Air in a pipette is moved by this part, a Ø8 mm plunger sliding through a greased O-ring (7.8 by 1.5 mm) and a guide bush of Ø8.1. The ring's lower face is the datum. The stroke is 12.95 mm down, and calibration may raise the rest position by 1.05 mm; the ring must always be on the full diameter. Below, the bore is Ø8.3 at −15.95 mm and narrows to Ø5.1 at −22.95. A return spring, Ø11.8 outside and Ø10.4 inside, must push up at +43 mm and stay attached when the unit is taken out. A Ø4 rod with a 0.4 mm chamfer presses down at +41 mm with up to 35 N, and may be 1.5 mm off centre on refitting, inside a Ø14.2 bore. It meets vapour and 121 °C steam. Annual quantity 20,000.

Only the Ø8 surface has to be exact, because the seal stands still. I cold head the blank from stainless 316 wire, then grind and polish that length. Turning from bar as thick as the head would waste over half the metal.

The nose tapers to Ø4.5 over 7 mm. It eases the piston through bush and ring, and follows the narrowing bore to leave little dead air. At rest the full diameter starts 2 mm below the ring's lower face, and still 0.95 mm below it with the calibration fully out.

The head is a flange, Ø11.8 by 2 mm, that takes the spring. Under it a Ø10.46 spigot, 1.2 mm long, is 0.06 mm tight in the end coils, so piston and spring come out together.

The rod sits in a Ø4.2 hole, 4 mm deep, behind a 90° funnel of Ø7.8. That catches a rod up to 2.3 mm off centre, more than the 1.5 mm it can wander.

CAD program (build123d, mm):

```python
"""Piston. Its origin is the nose's end, at rest 9 mm below the ring's lower face, with z up.
Its nose is in the bush even with the spring free."""

from build123d import *

PISTON_D = 8
PISTON_Z = 104
SPRING_Z = 131
PISTON_L, NOSE_D, NOSE_L, FLANGE_D, FLANGE_H, FLANGE_EDGE = 54, 4.5, 7, 11.8, 2, 0.2
SEAT_D, SEAT_H, FUNNEL_D, SPIGOT_H, SPIGOT_LEAD = 4.2, 4, 7.8, 1.2, 0.3
FLANGE_Z = PISTON_Z + PISTON_L - FLANGE_H
RETURN_SPRING = 0.7, 11.8, 9.5, 56, FLANGE_Z - SPRING_Z
SPIGOT_D = RETURN_SPRING[1] - 2 * RETURN_SPRING[0] + 0.06  # the end coils grip piston and bush, so the three stay together


def section(*points):
    """A closed outline of (x or radius, z) in the middle plane; a third number rounds that corner."""
    face = Face(Wire.make_polygon([(x, 0, z) for x, z, *_ in points]))
    for x, z, radius in (point for point in points if len(point) == 3):
        face = face.fillet_2d(radius, face.vertices().sort_by_distance((x, 0, z))[:1])
    return face


def piston_profile(stock=0):
    """The outside; with stock a side, that of the headed blank."""
    r, spigot, flange, under = PISTON_D / 2 + stock, SPIGOT_D / 2, FLANGE_D / 2, PISTON_L - FLANGE_H
    nose, foot = NOSE_L * (2 * r - NOSE_D) / (PISTON_D - NOSE_D), under - SPIGOT_H
    return [
        (0, 0), (NOSE_D / 2, 0), (r, nose), (r, foot), (spigot - SPIGOT_LEAD, foot), (spigot, foot + SPIGOT_LEAD), (spigot, under),
        (flange - FLANGE_EDGE, under), (flange, under + FLANGE_EDGE), (flange, PISTON_L - FLANGE_EDGE), (flange - FLANGE_EDGE, PISTON_L), (0, PISTON_L)]


with BuildPart() as piston:
    revolve(section(*piston_profile()), Axis.Z)
    with Locations((0, 0, PISTON_L)):
        CounterSinkHole(SEAT_D / 2, FUNNEL_D / 2, SEAT_H, 90)

result = piston.part
```
